One shaft crosses the robot's hip block and carries both legs. All distances are from the mid-plane and apply to both sides unless I say otherwise.

The block is in two plastic halves. The right one has a seat from 12.1 to 16.9 mm, which narrows outward from 5.0 to 4.9 mm and must hold the shaft fast. The left one has a 5.1 mm seat that slides on. Each leg swings ±10° in a 5.2 mm bore from 17 to 33 mm. Outside it lies the floor of the leg's cover, from 33 to 34.5 mm, with a 3.65 mm hole. That cover turns with the leg and keeps it on, and is itself kept on by an M2 x 4 screw with a 5 mm flange.

The worst load is a child's 20 N sideways on the sole, 134 mm below the shaft. Indoor use, 60,000 a year.

The sideways pull bends the shaft by 20 x 0.134 = 2.7 N m where it leaves the hip block. At 5 mm diameter that is 220 MPa, which drawn steel bar carries with room to spare.

The shaft is turned from 6 mm free-cutting bar, because both ends need a neck and a tapped hole. The bar's skin stays as a collar between the two seats, 12.1 mm each side of the middle, and stops the press into the right half.

A straight knurl, 5.1 mm over the crests, holds the shaft fast in that half. It runs from 12.5 to 16 mm on the right side only, and the program draws it as a plain band. A plain shaft doesn't surely stay fast there: the seat squeezes it by less than 0.1 mm, and the plastic creeps, so in time it can turn with a leg or a screw. The crests are 0.1 to 0.2 mm wider than the seat and bite into it. The knurled side must go into the right half. If the knurl is still in sight before the left half goes on, the shaft is the wrong way round.

Each journal ends in a shoulder at 32.7 mm. From there a 3.4 mm neck runs to 34.7 mm, so the cover's 1.5 mm floor has 2 mm between shoulder and screw flange. The screw can be tight while the leg stays free. The M2 thread is 5.5 mm deep for a 4 mm screw, in a hole drilled to 7 mm. The shaft is 69.4 mm long.

CAD program (FreeCAD, mm):

```python
"""Hip shaft. Carries both thighs. The panels turn on its necks, and an M2 screw is locked in each end."""

import FreeCAD as App
import Part
from FreeCAD import Vector

WALL = 1.5
PLAY = 0.3  # between the journal's shoulder and the cover's floor
THIGH_X = 27.5
PELVIS_DEPTH = 16.6
HIP_SHAFT = 5
HIP_NECK = 3.4
HIP_FLOOR = 5.5
PELVIS_SEAT = 4.5
HIP_THREAD_DEPTH = 5.5
HIP_DRILL_DEPTH = 7
TAP_DRILL = 1.6
HIP_COLLAR = 6
HIP_KNURL = (5.1, 12.5, 16)  # straight: over its crests, and from where to where on the right side; drawn plain
SCREW = 2
HIP_SHOULDER, HIP_END = THIGH_X + HIP_FLOOR - PLAY, THIGH_X + HIP_FLOOR + WALL + 0.2


def revolved(profile):
    points = [Vector(x, 0, z) for x, z in profile]
    face = Part.Face(Part.makePolygon(points + points[:1]))
    return face.revolve(Vector(0, 0, 0), Vector(0, 0, 1), 360)


r, neck, seat = HIP_SHAFT / 2, HIP_NECK / 2, PELVIS_DEPTH - PELVIS_SEAT
thread, drilled = HIP_END - HIP_THREAD_DEPTH, HIP_END - HIP_DRILL_DEPTH
half = [(HIP_COLLAR / 2, seat), (r, seat), (r, HIP_SHOULDER - 0.3), (r - 0.3, HIP_SHOULDER), (neck, HIP_SHOULDER), (neck, HIP_END - 0.15), (neck - 0.15, HIP_END),
        (SCREW / 2, HIP_END), (SCREW / 2, thread), (TAP_DRILL / 2, thread), (TAP_DRILL / 2, drilled), (0, drilled - 0.3 * TAP_DRILL)]

crests, start, end = HIP_KNURL
right = half[:2] + [(r, start), (crests / 2, start), (crests / 2, end), (r, end)] + half[2:]  # the right side lies toward -z

result = revolved(half + [(x, -h) for x, h in reversed(right)])
Part.show(result)
```
